This end piece holds a 55 kg motor to the customer's machine and carries its front bearing. Datum: flange face, shaft centre; plus is toward the machine.

- Machine: FF215, four 14.5 mm holes on a 215 mm circle at 45°, pilot 180 × 4.
- Seal 100 × 10, front at +3.
- Steel bearing seat, 108 outside, −14 to −38.85. Its retainer needs four M5 threads on a 121 circle at 45°.
- Frame at −67: 176 bore, O-ring 172 × 2, 4 mm dowel at (93.5, 0), M8 threads at (±90.5, ±42) and (±42, ±90.5).
- Feet: soles 100 below centre, M10 bolts at ±75, −48.
- M8 hoist eye on top.

Cooling air arrives at the four corners outside the 198 mm frame tube and must escape sideways. The bearing load is 4,440 N; peak torque is 96 N m. Wet, dusty surroundings. 600 a year.

The piece joins a square flange, a round frame and a bearing hub, and must let air out between them. I sand cast it in A356: cores form the waist and the bore, and 600 a year doesn't repay a die.

The flange is 181 mm square with 16 mm ears. Behind the ears the corners are cut back to a 93 mm radius, so air turns out there. Eight open grooves beside the neck give the M8 heads a straight way in from the front.

The bearing load passes through a 9 mm web. Ribs 7 mm wide lie at 45°, in line with the retainer's threads, where the hub needs metal. Those threads are blind, so they don't leak. An 88 mm bore leaves a shoulder between seal and bearing.

The spigot is 175.93 mm across for a 0.07 mm play in the frame, and carries the O-ring groove. Seal bore, seat, pilot and spigot are turned; the soles are milled.

The part in CadQuery (millimetres):

```python
"""Front shield."""

import math
import cadquery as cq

SHAFT_HEIGHT = 100
LEAD_IN = 0.5
DRAFT = 1
CAST_R = 3
PITCH = {3: 0.5, 4: 0.7, 5: 0.8, 6: 1, 8: 1.25, 10: 1.5, 12: 1.75}
CLEARANCE = {3: 3.4, 4: 4.5, 5: 5.5, 6: 6.6, 8: 9}
BOLT_CIRCLE, BOLT_HOLE = 215, 14.5
FLANGE, FLANGE_R, EAR_T = 181, 17, 16
PILOT_D, PILOT_BORE, PILOT_H = 180, 165, 4
FRONT_L = 67
NECK_R, NECK_FROM, RING_Z = 93, 52, -58
PAD_HALF, GROOVE_FLOOR, GROOVE_FROM, GROOVE_TO, EAR_FROM = 33, 82.5, 38.5, 54, 57
LUG_Z, LUG_OUT, SPOT_D, SPOT_DEPTH = -56, 98.5, 14, 1.6
HUB_D, HUB_Z, RIB_W, RIB_Z = 126, 3, 7, -3
RECESS_Z = -27
WEB_Z, INNER_HUB_R, ROOM_R, ROOM_MOUTH_R = -36, 68, 80, 82
SHOULDER_BORE = 88
FRONT_EYE_X, FRONT_EYE_Y, FRONT_EYE_Z, EYE_BOSS_D = -24.5, 103, -60, 14
FOOT_IN, FOOT_OUT, FOOT_L, FOOT_T, LEG_W = 54, 87, 33, 8, 8
FOOT_HOLE_X, FOOT_HOLE_IN, FOOT_HOLE_D = 75, 19, 11
TIE = 8
TIE_OUT = 90.5
TIE_ACROSS = 42
REGISTER_D, REGISTER_PLAY, SPIGOT_L = 176, 0.07, 9
GLAND_D = 172.8
GLAND_W = 2.7
GLAND_FROM = 3
DOWEL_X = 93.5
DOWEL_DEPTH = 5
DOWEL_HOLE = 4.3
TUBE_R = 99
RAIL_FROM = 33
EYE = 8
FRONT_BEARING, FRONT_BEARING_Z = (45, 100, 25), -14  # 6309
SEAT_WALL = 4
SEAL_D, SEAL_W = 100, 10
RETAINER_PCD = 121
RETAINER_Z = FRONT_BEARING_Z - FRONT_BEARING[2]
NIP = 0.15  # the front bearing stands this far out of its seat, so that the retainer clamps it
HUB_BACK_Z = RETAINER_Z + NIP
RETAINER_TAP = 14
EYE_TAP = 15.5
SIDES = (1, -1)


def polar(radius, angle):
    return radius * math.cos(math.radians(angle)), radius * math.sin(math.radians(angle))


def circle_of(pcd, count, first=0):
    return [polar(pcd / 2, first + 360 * k / count) for k in range(count)]


def four(x, y):
    return [(x, y), (-x, y), (-x, -y), (x, -y)]


SIDE_TIES = four(TIE_OUT, TIE_ACROSS)
TIES = SIDE_TIES + four(TIE_ACROSS, TIE_OUT)
FLANGE_HOLES = circle_of(BOLT_CIRCLE, 4, 45)
RETAINER_HOLES = circle_of(RETAINER_PCD, 4, 45)


def rounded(points):
    """A flat shape through points; a third number rounds that corner."""
    shape = cq.Sketch().face(cq.Wire.makePolygon([cq.Vector(*p[:2]) for p in points], close=True))
    for p in points:
        if len(p) == 3:
            corner = cq.selectors.NearestToPointSelector((p[0], p[1], 0))
            shape = shape.vertices(corner).fillet(p[2]).reset()
    return shape


def ring(points):
    """A body of revolution about Z through (radius, z) points."""
    return cq.Workplane("XZ").placeSketch(rounded(points)).revolve(360, (0, 0, 0), (0, 1, 0))


def tap_drill(d):
    return round(d - PITCH[d] + 0.01, 1)


def drill_depth(d, depth):
    return depth + 3 * PITCH[d]


def spigot_profile(face, way):
    """The outside of a shield's spigot, from the joint face to its tip, with the O-ring's groove."""
    r, g = (REGISTER_D - REGISTER_PLAY) / 2, GLAND_D / 2
    steps = [(r, 0), (r, GLAND_FROM), (g, GLAND_FROM), (g, GLAND_FROM + GLAND_W), (r, GLAND_FROM + GLAND_W), (r, SPIGOT_L - LEAD_IN), (r - LEAD_IN, SPIGOT_L)]
    return [(radius, face + way * z) for radius, z in steps]


def between_ribs(inset):
    """The outline of the pocket between two ribs, drawn in by an inset on all sides."""
    inner, outer, rib = HUB_D / 2 + inset, PILOT_BORE / 2 - inset, RIB_W / 2 + inset
    x0, y0 = polar(inner, 45 + math.degrees(math.asin(rib / inner)))
    x1, y1 = polar(outer, 45 + math.degrees(math.asin(rib / outer)))
    outline = (
        cq.Workplane("XY")
        .moveTo(x0, y0)
        .lineTo(x1, y1)
        .threePointArc((0, outer), (-x1, y1))
        .lineTo(-x0, y0)
        .threePointArc((0, inner), (x0, y0))
        .close()
    )
    return cq.Sketch().face(outline.val()).vertices().fillet(2 * CAST_R - 2 - inset).reset()


def quarter_turns(body):
    """The body in its four places about Z."""
    return [body.rotate((0, 0, 0), (0, 0, 1), 90 * k) for k in range(4)]


def front_shield_body():
    """The front shield without its bores and holes."""
    half, joint = FLANGE / 2, -FRONT_L
    corner_relief = ring([(NECK_R, -EAR_T, CAST_R), (FLANGE, -EAR_T), (FLANGE, RING_Z), (NECK_R, RING_Z, CAST_R)])
    reliefs = (
        cq.Workplane("XY")
        .pushPoints(four(NECK_FROM + half / 2, NECK_FROM + half / 2))
        .rect(half, half)
        .extrude(joint)
        .intersect(corner_relief)
    )
    depth = RIB_Z - RECESS_Z
    floor = between_ribs(depth * math.tan(math.radians(2 * DRAFT)))
    pocket = (
        cq.Workplane("XY", origin=(0, 0, RIB_Z))
        .placeSketch(between_ribs(0), floor.moved(cq.Location(cq.Vector(0, 0, -depth))))
        .loft(ruled=True)
        .faces("<Z")
        .edges()
        .fillet(CAST_R - 0.5)
    )

    # Flange and neck, with a groove for the head of each tie screw
    groove = [(half, PAD_HALF), (GROOVE_FLOOR, GROOVE_FROM), (GROOVE_FLOOR, GROOVE_TO), (half, EAR_FROM)]
    edge = [(x, -y, 2) for x, y in groove[::-1]] + [(x, y, 2) for x, y in groove] + [(half, half, FLANGE_R)]
    outline = [(c * x - s * y, s * x + c * y, r) for c, s in [(1, 0), (0, 1), (-1, 0), (0, -1)] for x, y, r in edge]
    shield = cq.Workplane("XY").placeSketch(rounded(outline)).extrude(RING_Z).cut(reliefs)

    # Joint ring, spigot and lugs
    shield = shield.union(ring([(0, RING_Z), (TUBE_R, RING_Z, CAST_R), (TUBE_R, joint), *spigot_profile(joint, -1), (0, joint - SPIGOT_L)]))
    lugs = (
        cq.Workplane("XY", origin=(0, 0, LUG_Z))
        .pushPoints([(LUG_OUT - 12, side * TIE_ACROSS) for side in SIDES])
        .rect(24, 2 * (TIE_ACROSS - RAIL_FROM))
        .extrude(joint - LUG_Z)
        .edges("|Z")
        .fillet(CAST_R)
    )
    for pair in quarter_turns(lugs):
        shield = shield.union(pair)

    # Feet on their legs
    sole, top = -SHAFT_HEIGHT, FOOT_T - SHAFT_HEIGHT
    foot = (
        cq.Workplane("XY", origin=(0, 0, joint))
        .placeSketch(rounded([(FOOT_IN, sole), (FOOT_OUT, sole), (FOOT_OUT, top), (FOOT_IN + LEG_W, top, CAST_R), (FOOT_IN + LEG_W, -62), (FOOT_IN, -62)]))
        .extrude(FOOT_L)
    )
    shield = shield.union(foot).union(foot.mirror("YZ"))

    # Boss of the lifting eye
    boss = (
        cq.Workplane("XZ", origin=(FRONT_EYE_X, FRONT_EYE_Y, FRONT_EYE_Z))
        .rect(EYE_BOSS_D + 3, EYE_BOSS_D)
        .extrude(FRONT_EYE_Y - GROOVE_FLOOR)
        .edges("|Y")
        .fillet(5)
    )
    shield = shield.union(boss)

    # Pilot, hub and the ribbed recess between them
    shield = shield.union(ring([(0, 0), (PILOT_D / 2, 0), (PILOT_D / 2, PILOT_H - LEAD_IN), (PILOT_D / 2 - LEAD_IN, PILOT_H), (PILOT_BORE / 2, PILOT_H), (PILOT_BORE / 2, HUB_Z), (0, HUB_Z)]))
    shield = shield.cut(ring([(HUB_D / 2, RIB_Z), (PILOT_BORE / 2, RIB_Z), (PILOT_BORE / 2, PILOT_H), (HUB_D / 2, PILOT_H)]))
    for place in quarter_turns(pocket):
        shield = shield.cut(place)

    # Hollow behind the hub and web, open toward the frame
    return shield.cut(ring([(0, HUB_BACK_Z), (INNER_HUB_R, HUB_BACK_Z), (INNER_HUB_R + 2, WEB_Z, CAST_R), (ROOM_R, WEB_Z, 2 * CAST_R), (ROOM_MOUTH_R, joint - SPIGOT_L), (0, joint - SPIGOT_L)]))


def front_bore_profile():
    """Seal bore, bearing shoulder and seat, from the hub's face inward."""
    seal, web, seat = SEAL_D / 2, SHOULDER_BORE / 2, FRONT_BEARING[1] / 2 + SEAT_WALL
    return [(seal + LEAD_IN, HUB_Z), (seal, HUB_Z - LEAD_IN), (seal, HUB_Z - SEAL_W), (web, HUB_Z - SEAL_W),
            (web, FRONT_BEARING_Z), (seat, FRONT_BEARING_Z), (seat, HUB_BACK_Z + LEAD_IN), (seat + LEAD_IN, HUB_BACK_Z)]


FRONT_FOOT_HOLES = [(side * FOOT_HOLE_X, FOOT_HOLE_IN - FRONT_L) for side in SIDES]

result = (
    front_shield_body()
    .cut(ring([(0, HUB_Z), *front_bore_profile(), (0, HUB_BACK_Z)]))
    .copyWorkplane(cq.Workplane("XY"))
    .pushPoints(FLANGE_HOLES)
    .hole(BOLT_HOLE, EAR_T + 1)
    .copyWorkplane(cq.Workplane("XY", origin=(0, 0, LUG_Z)))
    .pushPoints(TIES)
    .cboreHole(CLEARANCE[TIE], SPOT_D, SPOT_DEPTH, FRONT_L + LUG_Z)
    .copyWorkplane(cq.Workplane("XZ", origin=(0, -SHAFT_HEIGHT, 0)))
    .pushPoints(FRONT_FOOT_HOLES)
    .hole(FOOT_HOLE_D, FOOT_T + 1)
    # Blind threads, with the tap drill's hole running on below them
    .copyWorkplane(cq.Workplane("ZX", origin=(FRONT_EYE_X, FRONT_EYE_Y, FRONT_EYE_Z)))
    .pushPoints([(0, 0)])
    .cboreHole(tap_drill(EYE), EYE, EYE_TAP, drill_depth(EYE, EYE_TAP))
    .copyWorkplane(cq.Workplane("YX", origin=(0, 0, HUB_BACK_Z)))
    .pushPoints(RETAINER_HOLES)
    .cboreHole(tap_drill(5), 5, RETAINER_TAP, drill_depth(5, RETAINER_TAP))
    .copyWorkplane(cq.Workplane("YX", origin=(DOWEL_X, 0, -FRONT_L)))
    .pushPoints([(0, 0)])
    .hole(DOWEL_HOLE, DOWEL_DEPTH + 0.5)
)
```
